- Forty a year, for the fixed rear axle of a 550 kg robot.
- Job: ties two upright cross plates to the frame rail above them, so that they don't fold forward or back when a wheel pulls.
- Datum: the wheel axis. The cross plates' inner faces stand 85 mm before and behind it. The rail's underside lies 115 mm above it and is 40 mm wide. All are mild steel.
- A gear motor lies along the wheel axis. For service its round housing, 115 mm across, is drawn under this piece and then lowered straight down.
- Load: 900 N fore and aft at the height of the axis.
- Outdoors, wet gravel.

The motor's way out decides the shape: an arch that is open below. The piece is 170 mm long to fill the gap between the plates, and 115 mm high to reach the rail. Its opening is 130 mm wide and 62.5 mm high, so a 115 mm housing passes with 5 mm above and 7.5 mm on each side.

Two legs 20 mm wide remain, in 6 mm plate. If they took the 900 N alone, each would bend with 450 N x 62.5 mm = 28 Nm, or 70 MPa on its 400 mm³. Welded along the plates they are stiffer still. The band over the opening is 52.5 mm deep, and the opening's upper corners have a 15 mm radius, where the bending peaks.

It is flat, so it is laser-cut from S235, which welds to its neighbours without further work.

CAD program (FreeCAD, mm):

```python
"""Bridge web. It ties both cross plates to a rail, and arches over the gear motor. Drawn flat: the wheel axis is z, x runs fore and aft, and y is up."""

import FreeCAD as App
import Part
from FreeCAD import Vector

TYRE_R = 455
AXLE_Z = TYRE_R
GUSSET_T = 6
GEARBOX_D = 115
RAIL_Z = 570
BRIDGE_Y = 85

leg, crown = BRIDGE_Y - 20, GEARBOX_D / 2 + 5
web = Part.makeBox(2 * BRIDGE_Y, RAIL_Z - AXLE_Z, GUSSET_T, Vector(-BRIDGE_Y, 0, -GUSSET_T / 2))

# The arch: open at the bottom, with round upper corners
arch = Part.makeBox(2 * leg, crown + 10, 2 * GUSSET_T, Vector(-leg, -10, -GUSSET_T))
corners = [e for e in arch.Edges
           if abs(e.CenterOfMass.y - crown) < 1e-6 and abs(abs(e.CenterOfMass.x) - leg) < 1e-6]
arch = arch.makeFillet(15, corners)

result = web.cut(arch)
Part.show(result)
```
